- Arm from the roll motor to the tilt motor of a handheld camera stabiliser; it slides in a clamp to balance the camera.
- Datum: roll axis; z = 0 on the rotor face where the arm lies.
- Clamp: 37 mm long, centred on the axis. It takes a dovetail 28 mm wide and 12 mm thick with 60° flanks above a 3.5 mm edge.
- Travel: 5 mm outward, 44 mm inward, set to 2 mm.
- Shaft nose: 12.4 mm, rises 1.9 mm from the rotor face.
- Tilt motor: axis at z = 158, rim 110.5 mm from the roll axis. Its neck takes the same dovetail, wide face 123.5 mm out, from 31 mm below the tilt axis, with M3 threads 34.2 and 40.8 mm below, 6.6 mm apart.
- A ribbon cable runs hidden along the arm, under a bonded aluminium strip 24.7 × 1.5 mm, which is slotted for the shaft nose over the whole travel.
- Load: 60 N on the roll axis at z = 158, any direction.
- 20,000 a year.

Across the roll axis, 60 N at 158 mm twists the straight run with 9.5 N m. An open channel would be soft in torsion, so the arm is shaped to become a box.

I die-cast it in A380 with the dovetail to size. The wide face has a groove 14.8 mm wide for the ribbon, with a ledge of about 5 mm on each side for the strip. Once bonded, the strip closes a loop of about 180 mm²: 9,500 / (2 × 180 × 1.5) = 18 MPa in the strip and about 5 MPa in the glue. Where the strip is slotted, the arm stays an open channel and twists more.

The path runs straight through the clamp, climbs at 50° and then turns parallel to the roll axis. The free tip is 32 mm beyond the axis, so at the outward end of travel it still stands 8.5 mm clear of the clamp. A 3 mm wall closes the groove there.

At the other end four 3.2 mm holes go through the 4.4 mm roof. Ticks every 2 mm are engraved on the narrow face.

The part in build123d (millimetres):

```python
"""Roll arm."""

import math
from collections import namedtuple
from build123d import *

CUT = Mode.SUBTRACT
INCH_THREAD = 6.35  # 1/4-20 UNC, ISO 1222
TAP_DRILL = {2: 1.6, 2.5: 2.05, 3: 2.5, 4: 3.3, INCH_THREAD: 5.1}
TICK_STEP, TICK_DEPTH = 2, 0.15
UP = (0, 0, 1)
LEFT = (-1, 0, 0)
BACK = (0, -1, 0)
PAN_Z, CENTRE_Z, ROLL_SLOPE, ROLL_REACH, TILT_REACH = 228, 411, 36, 163.5, 110.5
CUP_TOP = 5.5
NECK_LOW = -13
ARM_END = 31
NECK_SCREWS = [(x, -y) for y in (34.2, 40.8) for x in (-3.3, 3.3)]
ARM_HALF, ARM_T, ARM_EDGE, FLANK = 14, 12, 3.5, 60
GROOVE_HALF, GROOVE_TOP, REBATE_HALF, STRIP_T, STRIP_SINK, END_WALL = 7.4, 7.6, 12.5, 1.5, 0.1, 3  # the ribbon's way
PAN_TIP = 35
PAN_BEND_R = 28
ROLL_TIP = 32
ROLL_KNEE = 83
ROLL_BEND = 50
ROLL_BEND_R = 22


def sin(degrees):
    return math.sin(math.radians(degrees))


def cos(degrees):
    return math.cos(math.radians(degrees))


def tan(degrees):
    return math.tan(math.radians(degrees))


def flank(x):
    """Sketch plane for (y, z); it faces right."""
    return Plane.YZ.offset(x)


def rear(y):
    """Sketch plane for (x, z); it faces back."""
    return Plane.XZ.offset(-y)


def trace(corners, closed=True):
    """Lines through corners (u, v) or (u, v, radius)."""
    points, stops, edges = [Vector(*c[:2]) for c in corners], [], []
    for k, (corner, p) in enumerate(zip(corners, points)):
        if len(corner) < 3 or not corner[2]:
            stops.append((p, None, p))
            continue
        a, b = (points[k - 1] - p).normalized(), (points[(k + 1) % len(points)] - p).normalized()
        half, r = a.get_angle(b) / 2, corner[2]
        stops.append((p + a * (r / tan(half)), p + (a + b).normalized() * (r / sin(half) - r), p + b * (r / tan(half))))
    for k, (start, middle, end) in enumerate(stops):
        if middle is not None:
            edges.append(Edge.make_three_point_arc(start, middle, end))
        onward = stops[(k + 1) % len(stops)][0]
        if (closed or k < len(stops) - 1) and (onward - end).length > 1e-6:
            edges.append(Edge.make_line(end, onward))
    return Wire(edges)


def outline(corners, on=Plane.XY):
    face = Face(trace(corners))
    return (face if face.normal_at().Z > 0 else -face).moved(on.location)


def mirrored(half):
    """The corners of a symmetric outline, from those on its right."""
    return [*half, *((-c[0], *c[1:]) for c in reversed(half) if c[0])]


Bore = namedtuple("Bore", "at along d depth thread sink reamed hand", defaults=(0, 0, False, "right"))


def drill(bores):
    """Drilled holes; depth is that of the full diameter. A thread is plain, at its major diameter, and thread deep."""
    tools = []
    for b in bores:
        r, core = b.d / 2, (TAP_DRILL[b.d] if b.thread else b.d) / 2
        mouth = [(b.sink / 2, 0), (r, b.sink / 2 - r)] if b.sink else [(r, 0)]
        step = [(r, b.thread), (core, b.thread)] if b.thread else []
        tool = Solid.revolve(outline([(0, 0), *mouth, *step, (core, b.depth), (0, b.depth + core / tan(59))], Plane.XZ), 360, Axis.Z)
        tools.append(tool.moved(Plane(b.at, z_dir=b.along).location))
    add(tools, mode=CUT)


Scale = namedtuple("Scale", "on count short long")


def engrave(scale):
    """Ticks along the plane's x, from its origin toward +y; every fifth is long."""
    vees = [outline([(k * TICK_STEP, -TICK_DEPTH), (k * TICK_STEP + 2 * TICK_DEPTH, TICK_DEPTH), (k * TICK_STEP - 2 * TICK_DEPTH, TICK_DEPTH)], Plane.XZ) for k in range(scale.count)]
    add([Solid.extrude(v, (0, scale.short if k % 5 else scale.long, 0)).moved(scale.on.location) for k, v in enumerate(vees)], mode=CUT)


CENTRE = Vector(0, 0, CENTRE_Z)
ROLL_WAY, ROLL_UP = Vector(0, cos(ROLL_SLOPE), sin(ROLL_SLOPE)), Vector(0, -sin(ROLL_SLOPE), cos(ROLL_SLOPE))
PAN = Pos(0, 0, PAN_Z)
ROLL = Plane(CENTRE - ROLL_WAY * ROLL_REACH, LEFT, ROLL_WAY).location
TILT = Plane(CENTRE + Vector(TILT_REACH, 0, 0), ROLL_UP, LEFT).location
PAN_CLOCK = -30
STATORS = [PAN * Rot(Z=PAN_CLOCK), ROLL, TILT]
ROTORS = [PAN, ROLL * Rot(Z=-90), TILT * Rot(Z=ROLL_SLOPE)]
CLAMPS = ROTORS[:2]
CAPPED = STATORS[1:]
ARM_CROWN = ARM_HALF - (ARM_T - ARM_EDGE) / tan(FLANK)


def arm_section(grow=0.0):
    """Corners of the six-sided section, or of a skin on it."""
    shoulder, r = grow * tan(45 - FLANK / 2), 1 + grow
    return mirrored([(ARM_HALF + 0.1 + grow, -grow, grow), (ARM_HALF + grow, ARM_EDGE + shoulder, r), (ARM_CROWN + grow * tan(FLANK / 2), ARM_T + grow, r)])


_pan_end = (ROLL * Pos(0, -ARM_END, NECK_LOW)).position - Vector(0, 0, PAN_Z + CUP_TOP)
PAN_PATH = [(PAN_TIP, 0), (_pan_end.Y + _pan_end.Z * tan(ROLL_SLOPE), 0, PAN_BEND_R), (_pan_end.Y, _pan_end.Z)]
ROLL_SIDE, ROLL_RISE = TILT_REACH - NECK_LOW, ROLL_REACH - CUP_TOP
ROLL_PATH = [(ROLL_TIP, 0), (-ROLL_KNEE, 0, ROLL_BEND_R), (-ROLL_SIDE, (ROLL_SIDE - ROLL_KNEE) * tan(ROLL_BEND), ROLL_BEND_R), (-ROLL_SIDE, ROLL_RISE - ARM_END)]
ARM_PATHS, ARMS = (PAN_PATH, ROLL_PATH), [c * Pos(0, 0, CUP_TOP) for c in CLAMPS]
ARM_SCALE = Scale(Plane((-7.6, 16, ARM_T), BACK, UP), 41, 2, 3.5)


def arm_bores(k):
    to_arm = ARMS[k].inverse() * CAPPED[k]
    return [Bore(tuple((to_arm * Pos(x, y, NECK_LOW + GROOVE_TOP)).position), tuple(Plane(to_arm).z_dir), 3.2, ARM_T - GROOVE_TOP + 0.5) for x, y in NECK_SCREWS]


def along_arm(corners, path):
    """A section swept along a path of corners (y, z)."""
    return Solid.sweep(outline(corners, rear(path[0][0])), trace(path, closed=False).moved(Plane.YZ.location))


def cut_short(path, start, end):
    """The same path, begun later and ended sooner."""
    (y0, z0), (y1, z1) = path[-2][:2], path[-1]
    share = 1 - end / math.hypot(y1 - y0, z1 - z0)
    return [(path[0][0] - start, 0), *path[1:-1], (y0 + (y1 - y0) * share, z0 + (z1 - z0) * share)]


def arm_groove(path):
    section = mirrored([(REBATE_HALF + 0.1, -1), (REBATE_HALF, STRIP_T + STRIP_SINK), (GROOVE_HALF, STRIP_T + STRIP_SINK), (GROOVE_HALF - 0.6, GROOVE_TOP, 0.6)])
    with BuildPart() as groove:
        add(along_arm(section, cut_short(path, END_WALL, 0)))
        extrude(outline([(path[0][0], 9), (path[0][0] - END_WALL - 0.5, 9), (path[0][0] - END_WALL, -1), (path[0][0], -1)], flank(-15)), 30, mode=CUT)
    return groove.part


machined = True
k = 1
machined = machined

path = ARM_PATHS[k]
with BuildPart() as bar:
    add(along_arm(arm_section(), path))
    extrude(outline([(path[0][0], 0), (path[0][0] - 0.2, ARM_EDGE), (path[0][0] - 1.5, ARM_T), (path[0][0], ARM_T)], flank(-20)), 40, mode=CUT)
    add(arm_groove(path), mode=CUT)
    if machined:
        drill(arm_bores(k))
        engrave(ARM_SCALE)

result = bar.part
```
